Hangs one gearmotor, with its overhung wheel, under the deck of a robot car. Datum: the motor's axis at the gearbox face; z outboard, y up.
- Gearbox 37 mm across, behind the face. Six M3 holes on a 31 mm circle, 60 degrees apart, the first on the horizontal.
- Its boss, 12 mm across, sits 7 mm below the axis. The bracket must also accept the gearbox turned half round.
- Deck underside at y = 26, its edge at z = 2. M3 holes 30 mm apart across the bracket, in rows at z = -12.5 and z = -36.5.
- Wheel's middle plane at z = 30; floor at y = -47. Worst case 39 N upward at the wheel together with 15 N sideways at the floor.
- Nothing below y = -27.
- Dry indoor use; 12,000 a year.

Both loads bend the corner between upright and foot. The upright's middle is 29 mm from the wheel's plane and the bend is 72 mm above the floor, so the moment is 39 x 29 + 15 x 72 = 2,211 N mm. A strip 40 x 2 mm sees 83 MPa, and about 110 MPa where slot and upper holes leave 28 mm; S355 carries both. Aluminium would lean three times as far.

The bracket is a single L with one bend of 2 mm inside radius. At 12,000 a year it suits a progressive die, and black paint protects it. The upright ends in a 20 mm radius round the motor's axis, just larger than the gearbox, so nothing hangs lower than it must. A slot 12.6 mm wide, running 7 mm above and below the axis, takes the boss either way up. The 45 mm foot reaches 6.5 mm past the inner row of screws and has rounded corners.

The model, in FreeCAD:

```python
"""Motor bracket."""

import FreeCAD as App
import Part
from FreeCAD import Vector
from math import cos, radians, sin

WHEEL_R = 40
PLATE_T, PLATE_TOP = 3, 76
M3_CLEAR = 3.4
BRACKET_T, BRACKET_W, BRACKET_BEND_R, BRACKET_FOOT, BRACKET_CORNER_R = 2, 40, 2, 45, 3
FOOT_HOLES, FOOT_FIRST = (30, 24), 12.5
BOSS_SLOT_W = 12.6
FACE_PCD = 31
OFFSET = 7
MOTOR_Z = WHEEL_R + OFFSET
BRACKET_TOP = PLATE_TOP - PLATE_T - MOTOR_Z


def polar(r, angle, about=(0, 0)):
    return about[0] + r * cos(radians(angle)), about[1] + r * sin(radians(angle))


FACE_HOLES = [polar(FACE_PCD / 2, 60 * k) for k in range(6)]

half, under, toe = BRACKET_W / 2, BRACKET_TOP - BRACKET_T, BRACKET_T - BRACKET_FOOT

# L section in the YZ plane, both bend radii about one centre
bend = (under - BRACKET_BEND_R, -BRACKET_BEND_R)
face_side = [(bend[0], 0), (0, 0), (0, BRACKET_T), (bend[0], BRACKET_T)]
foot_side = [(BRACKET_TOP, bend[1]), (BRACKET_TOP, toe), (under, toe), (under, bend[1])]
face_side = [Vector(-half, y, z) for y, z in face_side]
foot_side = [Vector(-half, y, z) for y, z in foot_side]
outer_mid = Vector(-half, *polar(BRACKET_BEND_R + BRACKET_T, 45, bend))
inner_mid = Vector(-half, *polar(BRACKET_BEND_R, 45, bend))
section = Part.Wire(
    Part.makePolygon(face_side).Edges
    + [Part.Arc(face_side[-1], outer_mid, foot_side[0]).toShape()]
    + Part.makePolygon(foot_side).Edges
    + [Part.Arc(foot_side[-1], inner_mid, face_side[0]).toShape()]
)
bracket = Part.Face(section).extrude(Vector(BRACKET_W, 0, 0))

# Round the two corners of the foot
corners = [
    e for e in bracket.Edges
    if abs(e.CenterOfMass.z - toe) < 1e-3 and abs(e.Length - BRACKET_T) < 1e-3
]
bracket = bracket.makeFillet(BRACKET_CORNER_R, corners)

# Half-round end of the motor face
end = Part.makeCylinder(half, BRACKET_T, Vector(0, 0, 0), Vector(0, 0, 1), 180)
end.rotate(Vector(0, 0, 0), Vector(0, 0, 1), 180)
bracket = bracket.fuse(end).removeSplitter()

# Boss slot
r = BOSS_SLOT_W / 2
a, b = Vector(r, -OFFSET, 0), Vector(r, OFFSET, 0)
c, d = Vector(-r, OFFSET, 0), Vector(-r, -OFFSET, 0)
slot = Part.Wire([
    Part.LineSegment(a, b).toShape(),
    Part.Arc(b, Vector(0, OFFSET + r, 0), c).toShape(),
    Part.LineSegment(c, d).toShape(),
    Part.Arc(d, Vector(0, -OFFSET - r, 0), a).toShape(),
])
cuts = [Part.Face(slot).extrude(Vector(0, 0, BRACKET_T))]

# Motor face holes
for x, y in FACE_HOLES:
    cuts.append(Part.makeCylinder(M3_CLEAR / 2, BRACKET_T, Vector(x, y, 0)))

# Foot holes
for x in (-FOOT_HOLES[0] / 2, FOOT_HOLES[0] / 2):
    for z in (-FOOT_FIRST, -FOOT_FIRST - FOOT_HOLES[1]):
        cuts.append(Part.makeCylinder(M3_CLEAR / 2, BRACKET_T, Vector(x, under, z), Vector(0, 1, 0)))

result = bracket.cut(cuts)
Part.show(result)
```
